A worm reducer drives the drum of our cooker and rides directly on the drum's spindle. Something has to stop its case from turning, without forcing the spindle sideways.

Take the spindle's axis as datum. The reducer's face has a 70 mm spigot, 2.5 mm high, and four M8 threads, 13 mm deep, on an 85 mm circle at 45 degrees to its axes. Two fixed pillars stand opposite each other at 88 mm radius, on a line turned 15 degrees from the reducer's horizontal axis. Each takes a rubber bush in two flanged halves, 30 mm across, 38 at the flange; the halves enter their hole from either side, 4 mm each.

Bolt heads of the bearing housing stand 21 mm from the reducer's face. Peak torque is 100 N m, in both directions. The space is warm and may get damp. One a machine, 200 a year.

Two pillars opposite each other turn the torque into a pure couple, so the spindle gets no side load. Each bush sees 100 / 0.176 = 570 N, and the rubber takes up small errors of position.

The shape follows from the holes: a bar, 48 mm wide with round ends, carries the two 30 mm bush holes with 9 mm of metal beside each. A 109 mm disc in the middle surrounds the screws. The 70.5 mm centre hole clears the spigot.

The two bush halves meet in an 8 mm plate. Strength would allow less: where the bar leaves the disc, 570 N x 39 mm on 3070 mm3 is 7 MPa. With M8 cap heads the stack is 16 mm, inside the 21 available.

I have it laser-cut from 304. The four 9 mm screw holes are drilled afterwards, as only 2.75 mm separates them from the centre hole.

CAD program (build123d, mm):

```python
"""Torque arm."""

import math
from build123d import *

BUSH_D = 30
DRIVE_T = 8
TORQUE_R = 88
TORQUE_ANGLE = 15
SPIN_PCD = 85
SPIN_SPIGOT = 70
CUT = Mode.SUBTRACT


def circle_of(radius, count, first=0):
    return [(radius * math.cos(a), radius * math.sin(a)) for a in (math.radians(first + 360 * k / count) for k in range(count))]


SPIN_HOLES = circle_of(SPIN_PCD / 2, 4, 45)
TORQUE_HOLES = circle_of(TORQUE_R, 2, TORQUE_ANGLE)

with BuildPart() as part:
    with BuildSketch():
        SlotCenterToCenter(2 * TORQUE_R, BUSH_D + 18, rotation=TORQUE_ANGLE)
        Circle(SPIN_PCD / 2 + 12)
        for points, d in (([(0, 0)], SPIN_SPIGOT + 0.5), (SPIN_HOLES, 9), (TORQUE_HOLES, BUSH_D)):
            with Locations(*points):
                Circle(d / 2, mode=CUT)
    extrude(amount=DRIVE_T)

result = part.part
```
